Design the central body of a miniature servo, 300,000 a year. It carries the drive parts and joins a lid at z = 10.5 to a cover at z = 1.8. Datum: centre of the base, z up, millimetres. Outline 16 × 8.2.

From below come a motor, Ø4 × 8, at x = −3.9, and a sensor, Ø6 × 2, at x = 3.9, with a 1.2 wide key standing out 0.35 toward +x. Both front faces stop at z = 9.3. The motor's Ø1.74 pinion and the sensor's Ø1.7 bush point upward.

A steel pin, Ø0.8, stands at x = 0 with its foot at z = 8.9 and takes up to 7 N sideways, shared with the lid. On it turns a Ø6.65 gear, z = 10.2 to 10.8. A second gear rests at z = 11.06 round the sensor shaft.

The cover's lips reach 0.5 up into the body and carry a control board, 6.8 wide, at x = −1.7 to 7.3 and z = 2.3 to 2.7. The body keeps it down.

Four Ø0.8 screws pass through at x = ±6.85, y = ±2.9. Our moulds scatter by up to 0.1, but the gears need the pin's bore within 0.01 and their centres within 0.02; case walls need 0.6.

Parts arrive from both sides, so the body is a tube with a 0.6 deck across it at z = 9.3 to 9.9. I mould it in nylon, cored from above and below, with 0.5° of draft.

The motor sleeve is 4.5 long. Its bore is 4.06, with six ribs that reach 0.05 into the motor's outline on each side and yield, which takes up most of the scatter. The sensor pocket uses the same ribs and a slot for the key. The pin presses into a blind 0.78 hole. That is only 0.02 of grip, which the usual scatter would swamp, so this part needs a precision mould that holds the bore within 0.01. The mould must also hold the centres of the pin's hole, the motor sleeve and the sensor pocket within 0.02 of each other, for the ribs centre a motor in its bore but cannot move a bore that is out of place.

The Ø6.65 gear shapes the top. The chamber widens to a radius of 3.42 round it, which leaves 0.10 of air and a 0.6 wall. The locating rim, 0.4 high, is open for 4.4 on each side, because the gear would cut it. The second gear's pedestal is a 230° arc for the same reason.

The long screw holes are formed by core pins that meet halfway.

CAD program (CadQuery, mm):

```python
"""Middle case."""

from math import cos, radians, sin, tan
import cadquery as cq

LENGTH, WIDTH, CORNER = 16, 8.2, 0.5
WALL = 0.6  # the least for a case wall
DRAFT = 0.5
FIT = 0.05  # a side, between the parts of the case
PLAY = 0.1  # where pieces must not bind, whatever the moulds' scatter
LEAD_IN = 0.15
LOW_SEAM, HIGH_SEAM = 1.8, 10.5  # where the cover and the lid meet this part
DECK_TOP = 9.9  # the gear deck is sunk below the seam
DECK_LOW = DECK_TOP - WALL
LIP, LIP_HIGH = 0.5, 0.5  # the cover's lips locate it and carry the board
SPIGOT_HIGH, SPIGOT_GAP = 0.4, 4.4  # the rim that locates the top case is open beside gear 1
RIB, RIB_OUT = 0.6, 0.5
CRUSH, CRUSH_R, CRUSH_RIBS, CRUSH_ROOM = 0.05, 0.3, 6, 0.03  # ribs that yield this much a side, in a bore that is clear
SCREW_X = 6.85
SCREW_Y = 2.9
SCREW_HOLE = 0.95
PINS_MEET = (LOW_SEAM + HIGH_SEAM) / 2
COLUMN_R = 1
SCREW_BOSS_R = 0.75
CENTRES = 3.9
MOTOR_X, PIN_X, OUTPUT_X = -CENTRES, 0, CENTRES
AXLE_D = 0.8
END_PLAY = 0.04
GEAR_1_Z = 10.2
GEAR_2_Z = 11.1
PIN_Z = 8.9
PIN_BOSS_D = 1.8
PIN_PRESS = 0.02
PEDESTAL_D, PEDESTAL_BORE, PEDESTAL_ARC = 3.1, 1.8, 230  # gear 2 rests on it, clear of gear 1
MOTOR_D = 4
SLEEVE_LENGTH, PINION_HOLE = 4.5, 2.2
SENSOR_D = 6
SENSOR_HIGH = 2
SENSOR_KEY, SENSOR_KEY_OUT = 1.2, 0.35
SENSOR_BACK = DECK_LOW - SENSOR_HIGH
BOARD_FROM = -1.7
BOARD_THICK = 0.4
BOARD_Z = LOW_SEAM + LIP_HIGH
SCREWS = [(i * SCREW_X, j * SCREW_Y) for i in (-1, 1) for j in (-1, 1)]
INNER_LENGTH, INNER_WIDTH = LENGTH - 2 * WALL, WIDTH - 2 * WALL


def level(z, x=0):
    return cq.Workplane("XY", origin=(x, 0, z))


def polar(r, angle):
    return r * cos(angle), r * sin(angle)


def ribbed_bore(d, length):
    """The room for a body of diameter d, from z = 0 upward: a bore with crush ribs and a lead-in."""
    ribs = (
        level(0)
        .polarArray(d / 2 - CRUSH + CRUSH_R, 180 / CRUSH_RIBS, 360, CRUSH_RIBS)
        .circle(CRUSH_R)
        .extrude(length)
    )
    lead_in = cq.Solid.makeCone(d / 2 + LEAD_IN, d / 2 - LEAD_IN, 2 * LEAD_IN)
    return level(0).circle(d / 2 + CRUSH_ROOM).extrude(length).cut(ribs).union(lead_in)


def room(length, width, boss_r, low, high, angle=0):
    """The inside of the case, less a boss in each corner; it narrows on the way up if the angle is positive."""
    centres = [(x + boss_r * x / SCREW_X, y + boss_r * y / SCREW_Y) for x, y in SCREWS]
    bosses = (
        level(low)
        .pushPoints(centres)
        .rect(2 * boss_r, 2 * boss_r)
        .offset2D(boss_r)
        .extrude(high - low, taper=-angle)
    )
    return level(low).rect(length, width).extrude(high - low, taper=angle).cut(bosses)


# holds the motor against the deck
sleeve = (
    level(DECK_LOW, MOTOR_X)
    .circle(MOTOR_D / 2 + CRUSH_ROOM + RIB)
    .extrude(-SLEEVE_LENGTH, taper=DRAFT)
    .union(level(DECK_LOW, MOTOR_X).rect(RIB, WIDTH - WALL).extrude(-SLEEVE_LENGTH, taper=DRAFT))
    .cut(ribbed_bore(MOTOR_D, SLEEVE_LENGTH).translate((MOTOR_X, 0, DECK_LOW - SLEEVE_LENGTH)))
)

# holds the sensor and the foot of the pin
seat_from, seat_to = OUTPUT_X - SENSOR_D / 4, OUTPUT_X + SENSOR_D / 2 + RIB
seat = (
    level(SENSOR_BACK, OUTPUT_X)
    .circle(SENSOR_D / 2 + RIB)
    .extrude(SENSOR_HIGH)
    .union(
        level(SENSOR_BACK, (seat_from + seat_to) / 2)
        .rect(seat_to - seat_from, WIDTH - WALL)
        .extrude(SENSOR_HIGH)
    )
    .union(level(SENSOR_BACK, PIN_X).circle(PIN_BOSS_D / 2).extrude(SENSOR_HIGH))
    .cut(ribbed_bore(SENSOR_D, SENSOR_HIGH).translate((OUTPUT_X, 0, SENSOR_BACK)))
    .cut(
        level(DECK_LOW, OUTPUT_X + SENSOR_D / 2)
        .rect(2 * (SENSOR_KEY_OUT + FIT / 2), SENSOR_KEY + FIT)
        .extrude(-SENSOR_HIGH)
    )
)

# stands up into the top case
length, width, corner = INNER_LENGTH - 2 * FIT, INNER_WIDTH - 2 * FIT, SCREW_BOSS_R + 2 * FIT
spigot = (
    room(length, width, corner, HIGH_SEAM, HIGH_SEAM + SPIGOT_HIGH)
    .faces(">Z")
    .edges()
    .chamfer(LEAD_IN)
    .cut(level(HIGH_SEAM, PIN_X).rect(SPIGOT_GAP, WIDTH).extrude(SPIGOT_HIGH))
)

# the room over the deck, widened round gear 1
tray = room(
    length - 2 * LIP, width - 2 * LIP, corner + LIP, DECK_TOP, HIGH_SEAM + SPIGOT_HIGH
).union(
    level(DECK_TOP, PIN_X)
    .circle(INNER_WIDTH / 2 - (HIGH_SEAM - LOW_SEAM) * tan(radians(DRAFT)))
    .extrude(HIGH_SEAM + SPIGOT_HIGH - DECK_TOP)
)

middle = (
    level(LOW_SEAM)
    .rect(LENGTH - 2 * CORNER, WIDTH - 2 * CORNER)
    .offset2D(CORNER)
    .extrude(HIGH_SEAM - LOW_SEAM, taper=DRAFT)
    .cut(room(INNER_LENGTH, INNER_WIDTH, COLUMN_R, LOW_SEAM, DECK_LOW, DRAFT))
    .union(sleeve)
    .union(seat)
    .union(spigot)
    .cut(tray)
)

# ribs keep the board down, and two of them reach past its end
end, over_board = BOARD_FROM - PLAY, BOARD_Z + BOARD_THICK + PLAY
for x, length, foot in (
    (end, 2 * RIB, over_board),
    (SCREW_X - COLUMN_R, 2 * RIB, over_board),
    (end - RIB / 2, RIB, BOARD_Z + PLAY),
):
    ribs = (
        level(DECK_LOW)
        .pushPoints([(x, side * (INNER_WIDTH - RIB_OUT / 2) / 2) for side in (-1, 1)])
        .rect(length, 1.5 * RIB_OUT)
        .extrude(foot - DECK_LOW, taper=DRAFT)
    )
    middle = middle.union(ribs)

# gear deck
middle = (
    middle.union(
        level(DECK_TOP, PIN_X).circle(PIN_BOSS_D / 2).extrude(GEAR_1_Z - END_PLAY - DECK_TOP)
    )
    .copyWorkplane(level(GEAR_1_Z - END_PLAY, PIN_X))
    .pushPoints([(0, 0)])
    .cskHole(AXLE_D - PIN_PRESS, AXLE_D + LEAD_IN, 90, GEAR_1_Z - END_PLAY - PIN_Z)
)
inner, outer, half_arc = PEDESTAL_BORE / 2 + FIT, PEDESTAL_D / 2, radians(PEDESTAL_ARC / 2)
pedestal = (
    level(DECK_TOP, OUTPUT_X)
    .moveTo(*polar(inner, -half_arc))
    .threePointArc((inner, 0), polar(inner, half_arc))
    .lineTo(*polar(outer, half_arc))
    .threePointArc((outer, 0), polar(outer, -half_arc))
    .close()
    .extrude(GEAR_2_Z - END_PLAY - DECK_TOP)
)
middle = (
    middle.union(pedestal)
    .cut(level(DECK_TOP, MOTOR_X).circle(PINION_HOLE / 2).extrude(-WALL))
    .cut(level(DECK_TOP, OUTPUT_X).circle(PEDESTAL_BORE / 2).extrude(-WALL))
)

# two core pins meet halfway up each screw hole
reach = HIGH_SEAM - PINS_MEET
narrow = SCREW_HOLE / 2 - FIT / 2
for height in (reach, -reach):
    middle = middle.cut(
        level(PINS_MEET).pushPoints(SCREWS).circle(narrow).extrude(height, taper=-DRAFT)
    )

result = middle
```
